At the end of a three-lane belt conveyor, pans 3.5 mm high must halt in line for a robot, while the belt runs on beneath. 1,000 stops a year.

Datum: stop's face, y along the travel; x from the middle between the rails; z from the stop's underside, 0.5 mm above the belt; mm.
- Lanes at x = -42, -7 and 28. Each queue pushes with less than 2 N.
- The rails' inner faces are at x = ±85.
- Two corner blocks lie on the rails' tops at z = 14 and hold the stop by M4 screws at x = ±80.5, y = 48 and 72.
- A sensor 10 wide lies on top in each lane, held by M3 screws at y = 11 and 20. Its beam starts at y = 3.8, z = 15.1, dips 68° and must meet the pan's floor before the face.
- The belt turns down round a roller at y = 50 and reaches y = 67; cover it.

The pushing force is tiny; position decides the shape. A flat 6061 bar, 14 mm thick, lies flush with the rails' tops, so the corner blocks bridge the joint without packing. It is 169.4 mm wide, 0.3 mm clear of each rail, and 80 mm long, which covers the belt's turn at the roller.

Each beam crosses the face at z = 5.8. I cut a notch there, 7 mm wide and 10.5 mm deep from the top. Below it 3.5 mm of face remains, and since the underside is 0.5 mm above the belt, it still meets the pan over most of its height.

The bar is sawn, and only the notches are milled. All its threads are tapped from above: M4, 8 mm deep, for the blocks, and M3, 9 mm deep, for the sensors.

The part in build123d (millimetres):

```python
"""End stop."""

import math
from collections import namedtuple
from build123d import *

UP = (0, 0, 1)
DOWN = (0, 0, -1)
CUT = Mode.SUBTRACT
PITCH = {3: 0.5, 4: 0.7, 5: 0.8, 6: 1, 8: 1.25, 32: 1.5}
TAP_DRILL = {3: 2.5, 4: 3.3, 5: 4.2, 6: 5, 8: 6.8, 32: 30.5}
Holes = namedtuple("Holes", "spots way d depth through tap ream sink bore", defaults=(False, False, False, 0, (0, 0)))


def tapped(m, spots, way, depth, through=False, bore=(0, 0)):
    return Holes(spots, way, m, depth, through=through, tap=True, bore=bore)


def grid(xs, ys):
    return [(x, y) for x in xs for y in ys]


def pair(half, middle=0):
    return middle - half, middle + half


def at_z(z, spots):
    return [(x, y, z) for x, y in spots]


def oblong(x0, x1, y0, y1, r=0):
    """Corners (x, y, radius) of a rounded rectangle, anticlockwise."""
    return [(x0, y0, r), (x1, y0, r), (x1, y1, r), (x0, y1, r)]


def centred(w, h, r=0, x=0, y=0):
    return oblong(*pair(w / 2, x), *pair(h / 2, y), r)


LANE_PITCH = 35
HEAD_XS = (-LANE_PITCH, 0, LANE_PITCH)
RAIL_T = 15
RAIL_GAP = 170
RAIL_ENDS = (-660, 215)
LANES_X = -7
STOP_Y = 135
LANE_BAR = 14
LANE_XS = [LANES_X + x for x in HEAD_XS]
STOP_HALF = RAIL_GAP / 2 - 0.3
BLOCK_SIZE, BLOCK_Y, BLOCK_SPOTS = (25, 40, 6), 195, grid((-6.5, 7), pair(12))
BLOCK_X = RAIL_GAP / 2 + RAIL_T - BLOCK_SIZE[0] / 2
SENSOR_YS = (11, 20)
SENSOR_NOSE = (1, 6.5)
BEAM_W, BEAM_DEPTH = 7, 10.5
BEAM_NOTCHES = [centred(BEAM_W, 2 * SENSOR_NOSE[1], BEAM_W / 2 - 0.2, x) for x in LANE_XS]
STOP_BLOCK_TAPS = tapped(4, at_z(LANE_BAR, grid(pair(BLOCK_X - BLOCK_SPOTS[-1][0]), pair(BLOCK_SPOTS[-1][1], BLOCK_Y - STOP_Y))), DOWN, 8)
STOP_SENSOR_TAPS = tapped(3, at_z(LANE_BAR, grid(LANE_XS, SENSOR_YS)), DOWN, 9)


def rounded_corners(corners):
    """For each corner (x, y, radius): where its arc starts, its middle, where it ends, and the radius, negative in a right turn."""
    arcs = []
    for k, (x, y, r) in enumerate(corners):
        here = Vector(x, y)
        back, ahead = ((Vector(*corners[i][:2]) - here).normalized() for i in (k - 1, (k + 1) % len(corners)))
        half = math.acos(back.dot(ahead)) / 2
        middle = here + (back + ahead).normalized() * (r / math.sin(half) - r)
        arcs.append((here + back * (r / math.tan(half)), middle, here + ahead * (r / math.tan(half)), math.copysign(r, ahead.cross(back).Z)))
    return arcs


def outline(corners, plane=Plane.XY):
    arcs = rounded_corners(corners)
    with BuildSketch(plane) as sketch:
        with BuildLine():
            for (start, middle, end, r), (following, *_) in zip(arcs, arcs[1:] + arcs[:1]):
                if r:
                    ThreePointArc(start, middle, end)
                if (following - end).length > 1e-6:
                    Line(end, following)
        make_face()
    return sketch.sketch


def prism(corners, z0, z1, mode=Mode.ADD, draft=0, plane=Plane.XY):
    """An outline extruded from z0 to z1, narrowing by its draft."""
    return extrude(outline(corners, plane.offset(z0)), z1 - z0, taper=draft, mode=mode)


def turned(profile, mode=Mode.ADD, x=0):
    """A profile of (radius, z) revolved about the upright axis at x."""
    with BuildSketch(Plane.XZ) as sketch:
        Polygon(*[(x + r, z) for r, z in profile], align=None)
    return revolve(sketch.sketch, Axis((x, 0, 0), UP), mode=mode)


def drill_size(holes):
    """Diameter and full-diameter depth of the drill that starts a hole."""
    if holes.tap:
        return TAP_DRILL[holes.d], holes.depth + 3 * PITCH[holes.d] * (not holes.through)
    if holes.ream:
        return round(holes.d - 0.2, 1), holes.depth + (not holes.through)
    return holes.d, holes.depth


def drill(*sets):
    for holes in sets:
        r, (core, deep) = holes.d / 2, drill_size(holes)
        mouth = [(r, 0)]
        if holes.sink:
            mouth = [(holes.sink / 2, 0), (r, holes.sink / 2 - r)]
        if holes.bore[0]:
            mouth = [(holes.bore[0] / 2, 0), (holes.bore[0] / 2, holes.bore[1]), (r, holes.bore[1])]
        run_on = [(core / 2, holes.depth), (core / 2, deep)] if deep > holes.depth else []
        with BuildPart() as tool:
            turned([(0, 0), *mouth, (r, holes.depth), *run_on, (0, deep + 0.3 * core * (not holes.through))])
        with Locations(*[Plane(spot, z_dir=holes.way) for spot in holes.spots]):
            add(tool.part, mode=CUT)


with BuildPart() as stop:
    prism(oblong(*pair(STOP_HALF), 0, RAIL_ENDS[1] - STOP_Y), 0, LANE_BAR)
    for notch in BEAM_NOTCHES:
        prism(notch, LANE_BAR - BEAM_DEPTH, LANE_BAR, CUT)
    drill(STOP_BLOCK_TAPS, STOP_SENSOR_TAPS)

result = stop.part
```
